This plate presses the roots of four quadcopter arms down onto the floor plate. Measure from its centre, x across, y aft.

Bolts come up from below, M3, tightened to 0.5 N m (about 830 N). At (±7.0, ±5.3) and (±24.0, ±18.1) they run into press nuts fitted from above: 5.5 mm head, knurled shank 4.26 mm in diameter (4.7 over the teeth) and 1.4 mm long. At (±15.25, ±15.25) they pass through into spacers standing on the plate. The underside must stay flat on the arms.

Posts 5.8 mm across their corners stand at (±14, ±26.5); stay clear of them. A capacitor, 8 mm in diameter, lies on the centre line from y = 20.5 aft and is tied down at y = 27.5 with a 2.5 x 1 mm tie. Builders also want places for such ties near x = ±23. Motor leads cross the plate and may chafe. Annual need: 3,000.

The plate has to insulate, stay flat and hold eight press nuts. I use 1.5 mm phenolic laminate, milled from sheet. The thickness just covers the 1.4 mm shanks, so nothing stands out below and the arms seat flat. Such sheet can vary by more than the 0.1 mm to spare, so any under 1.45 mm must be kept out.

The nuts go into 4.2 mm holes with a 0.3 mm lead-in. Bolt tension pulls them down onto the plate, so the knurl only has to stop them turning and keep them in place while the bolts are out. They bear on a ring from 4.8 to 5.5 mm, 5.7 mm², which means 147 MPa at 830 N. That is high for this sheet and needs a torque test.

Four lobes spread to about 63 mm to surround the outer bolts. The front and rear edges are drawn in to pass the posts. At the rear this leaves 0.9 mm to the posts' corners, and at the front 0.6 mm. The middle corner of the front edge lies at y = -19 for this: at y = -20.5 only 0.02 mm would be left, less than the bolts' play in their holes, and plate and posts could clash. A tongue runs back to y = 30.5 under the capacitor, with two slots 8 mm apart for its tie. Two more slots at each side serve the builder. All are 1.6 mm wide, which limits the cutter.

The model, in FreeCAD:

```python
"""Clamp plate."""

import math

import FreeCAD as App
import Part
from FreeCAD import Vector

M3_CLEAR = 3.2
PRESS_HOLE = 4.2
LEAD_IN = 0.3
CLAMP_T = 1.5
ARM_ANGLE = 37
QUARTERS = [(1, -1), (-1, -1), (-1, 1), (1, 1)]  # front left, front right, rear right, rear left
INNER_BOLT_U, OUTER_BOLT_U = 8.75, 30
STACK_PITCH = 30.5  # standard flight controller square
CLAMP_EDGE = [(0, -19, 40), (24.5, -25.8, 6.5), (32.6, -18, 6.5), (24.5, 0, 22), (32.6, 18, 6.5), (24.5, 25.8, 6.5), (9, 21, 2), (8, 30.5, 2.5)]  # the first corner keeps the front edge 0.6 clear of the posts
TIE_SLOT_L, TIE_SIDE_X, TIE_SIDE_PITCH, TIE_TAIL_Y, TIE_TAIL_PITCH = 3.8, 23.2, 7, 27.5, 8
TIE_SLOT_W = 1.6


def on_arm(u, v=0):
    """The frame's x and y of a point on the rear left arm."""
    point = App.Rotation(Vector(0, 0, 1), ARM_ANGLE).multVec(Vector(u, v, 0))
    return point.x, point.y


def four(x, y):
    return [(sx * x, sy * y) for sx, sy in QUARTERS]


INNER_BOLTS, OUTER_BOLTS, STACK_BOLTS = four(*on_arm(INNER_BOLT_U)), four(*on_arm(OUTER_BOLT_U)), four(STACK_PITCH / 2, STACK_PITCH / 2)
NUT_BOLTS = INNER_BOLTS + OUTER_BOLTS


def outline(corners):
    """A plate's outline through corners (x, y, radius), anticlockwise."""
    points = [Vector(x, y, 0) for x, y, _ in corners]
    arcs = []
    for i, (_, _, radius) in enumerate(corners):
        corner = points[i]
        back = (points[i - 1] - corner).normalize()
        ahead = (points[(i + 1) % len(points)] - corner).normalize()
        half = back.getAngle(ahead) / 2
        reach = radius / math.tan(half)
        middle = (back + ahead).normalize() * (radius / math.sin(half) - radius)
        arcs.append((corner + back * reach, corner + middle, corner + ahead * reach))
    edges = []
    for i, (start, middle, end) in enumerate(arcs):
        edges.append(Part.Arc(start, middle, end).toShape())
        edges.append(Part.LineSegment(end, arcs[(i + 1) % len(arcs)][0]).toShape())
    return Part.Face(Part.Wire(edges))


def both_halves(corners):
    return corners + [(-x, y, radius) for x, y, radius in reversed(corners) if x]


def tie_slot(x, y, rotation=0):
    """A cutter for a cable tie slot centred on x and y."""
    r = TIE_SLOT_W / 2
    h = TIE_SLOT_L / 2 - r
    wire = Part.Wire([
        Part.LineSegment(Vector(-h, -r, 0), Vector(h, -r, 0)).toShape(),
        Part.Arc(Vector(h, -r, 0), Vector(h + r, 0, 0), Vector(h, r, 0)).toShape(),
        Part.LineSegment(Vector(h, r, 0), Vector(-h, r, 0)).toShape(),
        Part.Arc(Vector(-h, r, 0), Vector(-h - r, 0, 0), Vector(-h, -r, 0)).toShape(),
    ])
    slot = Part.Face(wire).extrude(Vector(0, 0, CLAMP_T))
    slot.Placement = App.Placement(Vector(x, y, 0), App.Rotation(Vector(0, 0, 1), rotation))
    return slot


plate = outline(both_halves(CLAMP_EDGE)).extrude(Vector(0, 0, CLAMP_T))

cutters = [Part.makeCylinder(M3_CLEAR / 2, CLAMP_T, Vector(x, y, 0)) for x, y in STACK_BOLTS]
for x, y in NUT_BOLTS:
    cutters.append(Part.makeCylinder(PRESS_HOLE / 2, CLAMP_T - LEAD_IN, Vector(x, y, 0)))
    cutters.append(Part.makeCone(PRESS_HOLE / 2, PRESS_HOLE / 2 + LEAD_IN, LEAD_IN, Vector(x, y, CLAMP_T - LEAD_IN)))

# slots for cable ties: the builder's at either side, the capacitor's at the tail
cutters += [tie_slot(x, y) for x, y in four(TIE_SIDE_X, TIE_SIDE_PITCH / 2)]
cutters += [tie_slot(x, TIE_TAIL_Y, rotation=90) for x in (TIE_TAIL_PITCH / 2, -TIE_TAIL_PITCH / 2)]

for cutter in cutters:
    plate = plate.cut(cutter)

result = plate
Part.show(result)
```
